The first stage of a robot's waist drive needs its larger wheel, driven by a hardened pinion of 40 teeth, module 2, 20° pressure angle and 18 mm width at 100 mm centre distance. The wheel sits on a reducer's hollow input, 80 mm across, which stands 24 mm above the reducer's face and has a key 12 mm wide, 3 mm high and 14 mm long that starts 8 mm above that face; the greased room round it is 130 mm across and 28 mm high. It passes 11 N m steadily and 32 N m at peak, both ways, at up to 2,660 rpm. Forty a year are needed.

A centre distance of 100 mm and a 40-tooth pinion leave 60 teeth. The tips then measure 124 mm, 3 mm clear of the room's wall.

At peak the teeth carry 32 / 0.06 = 530 N, which over a 16 mm face is about 40 MPa at the root. Wear matters more, since the mesh runs at 17 m/s. So the wheel is 16MnCr5, turned, hobbed and case-hardened. The 16 mm face covers the whole key and stays within the pinion's width.

The bore is ground after hardening to 0.04 mm under the shaft, so the wheel is pressed on and runs true, while the key carries torque in a broached slot. Between slot and tooth root 14 mm of steel remain, so a plain ring without hub or web is enough. Each tooth gap is cut 0.1 mm wider than half the pitch, for backlash.

The part in CadQuery (millimetres):

```python
"""Waist gear. Its lower face is z = 0 and sits 7 mm above the reducer's face."""

import math
import cadquery as cq

LEAD_IN = 0.5
PRESS = 0.04

PRESSURE_ANGLE, BACKLASH = 20, 0.1
KEYS = {80: (12, 3)}  # shaft: key's width, and its height above the shaft


def gap_flank(module, teeth, low, high, steps):
    """One flank of a tooth gap that lies on +x, from low to high modules off the pitch circle."""
    angle, pitch_r = math.radians(PRESSURE_ANGLE), module * teeth / 2
    points = []
    for k in range(steps + 1):
        r = pitch_r + module * (low + (high - low) * k / steps)
        roll = math.acos(min(1, pitch_r * math.cos(angle) / r))
        half = (math.pi * module / 2 + BACKLASH) / (2 * pitch_r) - (math.tan(angle) - angle) + (math.tan(roll) - roll)
        points.append((r * math.cos(half), r * math.sin(half)))
    return points


def keyway_depth(shaft):
    return shaft / 2 + KEYS[shaft][1] + 0.3


module, teeth, width = 2, 60, 16
shaft = 80
WAIST_GEAR_BORE = shaft - PRESS

wheel = (
    cq.Workplane("XY")
    .circle(module * (teeth + 2) / 2)
    .circle(WAIST_GEAR_BORE / 2)
    .extrude(width)
    .faces("|Z")
    .edges()
    .chamfer(LEAD_IN)
)

upper = gap_flank(module, teeth, -1.25, 1.2, 7)
lower = [(x, -y) for x, y in upper]
gap = (
    cq.Workplane("XY")
    .moveTo(*lower[0])
    .spline(lower[1:], includeCurrent=True)
    .lineTo(*upper[-1])
    .spline(upper[-2::-1], includeCurrent=True)
    .close()
    .extrude(width)
    .val()
)
gaps = [gap.moved(cq.Location((0, 0, 0), (0, 0, 1), 360 * (k + 0.5) / teeth)) for k in range(teeth)]
wheel = wheel.cut(cq.Workplane(obj=cq.Compound.makeCompound(gaps)))

keyway = cq.Workplane("XY").box(keyway_depth(shaft), KEYS[shaft][0], width, centered=(False, True, False))

result = wheel.cut(keyway)
```
